Four of these carry a 3.3 kg fan on a panel, so 200,000 are needed a year. Measured from the panel and the fan's axis, each starts on a flat steel plate, 50.4 mm up and between 31 and 45 mm out, and ends at an M6 bolt 180 mm out on the panel. On its way it must touch the guard's 2.3 mm steel wire rings from outside: face rings with centres 75 mm up from radius 157 to 100 mm, then sinking inwards at 28° to radius 49 mm, and side rings of 161.15 mm radius from 65.5 down to 11.5 mm up. Each takes a quarter of the weight, in damp air.

The part has to reach a bolt, touch twenty rings and weld to all of them, so I bend it from one length of 4 mm C10C wire. A hairpin gives two legs side by side, and its closed end becomes the foot, with no tab to stamp or weld on.

The legs are 11.2 mm apart between centres. That leaves a 7.2 mm slot, about 7 mm once powder coated, for the M6 bolt.

With 8 N at the bolt and a 138 mm lever to where the legs rise from the plate, the two legs see 8 × 138 / 12.6 mm³ = 88 MPa, without counting the rings' help.

The path follows the rings: flat on the plate, up at 28°, level across the face, down the side and out to the bolt. All these bends have a 6 mm radius on the centre line, or 4 mm inside, one wire diameter, which a CNC wire former bends easily.

The model, in OpenSCAD:

```openscad
/* Arm. The fan's axis is z, and the panel lies at z = 39, so heights here are 39 more than those above the panel. */

$fn = 96;

BOLT_CIRCLE = 360;
FOOT_SLOT = 7.2;  // four M6 bolts; the slot is 7 once coated
BASKET_D = 320;
BASKET_DEPTH = 80;
ARM_Z = 117;
ARM_WIRE = 4;
RING_WIRE = 2.3;
BEND_R = 6;
SET_DOWN = 0.15;
KNEE_R = 92;
DISH_ANGLE = 28;
ARM_END_R = 33;
PLATE_T = 1.9;
CROSSING = (ARM_WIRE + RING_WIRE) / 2 - SET_DOWN;
ARM_HALF = (FOOT_SLOT + ARM_WIRE) / 2;
SIDE_RING_R = (BASKET_D + RING_WIRE) / 2;
LEG_R = SIDE_RING_R + CROSSING;
FLANGE_Z = 87.5;

// Corners [x, z] of one leg of a hairpin, from the centre plate to the bolt.
function arm_points() =
    let (
        seat = FLANGE_Z + PLATE_T + ARM_WIRE / 2,
        foot = ARM_Z + ARM_WIRE - BASKET_DEPTH,
        dish = KNEE_R - (ARM_Z - seat) / tan(DISH_ANGLE),
        leg = sqrt(pow(LEG_R, 2) - pow(ARM_HALF, 2))
    )
    [[ARM_END_R, seat], [dish, seat], [KNEE_R, ARM_Z], [leg, ARM_Z], [leg, foot], [BOLT_CIRCLE / 2, foot]];

function pitch(a, b) = atan2(b.y - a.y, b.x - a.x);

// Arc that rounds corner b, as a list of [[x, z], pitch].
function fillet(a, b, c) =
    let (
        first = pitch(a, b),
        turn = pitch(b, c) - first,
        side = sign(turn),
        steps = ceil(abs(turn) * $fn / 360),
        start = b - BEND_R * tan(abs(turn) / 2) * [cos(first), sin(first)],
        centre = start + side * BEND_R * [-sin(first), cos(first)]
    )
    [for (i = [0:steps])
        let (p = first + turn * i / steps)
        [centre + side * BEND_R * [sin(p), -cos(p)], p]];

// Circle of the wire's section, square to the path.
function section(centre, heading, pitch) =
    let (
        u = [-sin(heading), cos(heading), 0],
        v = [-sin(pitch) * cos(heading), -sin(pitch) * sin(heading), cos(pitch)]
    )
    [for (k = [0:$fn - 1])
        let (t = 360 * k / $fn)
        centre + ARM_WIRE / 2 * (cos(t) * u + sin(t) * v)];

// Wire along a path of [centre, heading, pitch].
module sweep(path) {
    n = $fn;
    last = len(path) - 1;
    polyhedron(
        points = [for (s = path) each section(s[0], s[1], s[2])],
        faces = [
            [for (k = [0:n - 1]) k],
            for (i = [0:last - 1], k = [0:n - 1])
                let (next = (k + 1) % n)
                [i * n + k, (i + 1) * n + k, (i + 1) * n + next, i * n + next],
            [for (k = [n - 1:-1:0]) last * n + k]
        ],
        convexity = 6
    );
}

corners = arm_points();
end = corners[len(corners) - 1];
leg = [
    [corners[0], pitch(corners[0], corners[1])],
    for (i = [1:len(corners) - 2]) each fillet(corners[i - 1], corners[i], corners[i + 1])
];

out_leg = [for (s = leg) [[s[0].x, -ARM_HALF, s[0].y], 0, s[1]]];
bend = [for (i = [0:$fn / 2])
    let (a = 360 * i / $fn)
    [[end.x + ARM_HALF * sin(a), -ARM_HALF * cos(a), end.y], a, 0]];
back_leg = [for (i = [len(leg) - 1:-1:0])
    let (s = leg[i])
    [[s[0].x, ARM_HALF, s[0].y], 180, -s[1]]];

module arm() {
    sweep(concat(out_leg, bend, back_leg));
}

arm();
```
